Dust and splashes must stay out (IP54) where a plastic cap closes a wrist joint's housing.

The housing is a Ø63 barrel cut off 12° from square, so its rim is a slightly oval ring. The wall there is 2.5 mm wide at the narrowest, measured from the outside. The cap has a recess facing the rim; seen along the barrel it is round, Ø62.6 at its floor, which is a ledge 1.8 mm wide. With the cap screwed down on its three posts, floor and rim are 1.03 mm apart.

The cap is thin and springy between its screws, so the seal should need little force and bridge small unevenness. Customers' technicians open it now and then, and it should lift off whole. 5 to 40 °C; 6,000 a year.

A thin cap on three screws cannot press a hard seal evenly, so I choose closed-cell foam. It is 1.5 mm thick and is pressed to 1.03, by about 31%. That takes up unevenness with little force.

The rim is cut at a slant, so a round ring would not follow it. The outline is an ellipse: 62.6 mm across, and 62.6 / cos 12° = 64.0 mm along the slope. Laid on the slant it looks round and fills the cap's recess, which centres it.

The ring is 2.3 mm wide, so its inner edge ends flush with the housing's 2.5 mm wall and does not hang into the joint. The cap's ledge presses the outer 1.8 mm of it; the inner 0.5 mm lies free on the rim.

Being flat, it is cut from sheet on a steel-rule die, a cheap tool.

The model, in CadQuery:

```python
"""Small gasket, drawn flat as it is cut: centred on the origin, underside at z = 0, its long axis x along the rim's slope."""

import math
import cadquery as cq

GASKET_W = 2.3
GASKET_T = 1.5

d = 63  # barrel's diameter
slant = 12  # of the cap's rim

r = d / 2 - 0.2
inner_r = r - GASKET_W
stretch = 1 / math.cos(math.radians(slant))  # on a slanted plane, the ellipse that looks like a circle along z

result = (
    cq.Workplane("XY")
    .ellipse(r * stretch, r)
    .ellipse(inner_r * stretch, inner_r)
    .extrude(GASKET_T)
)
```
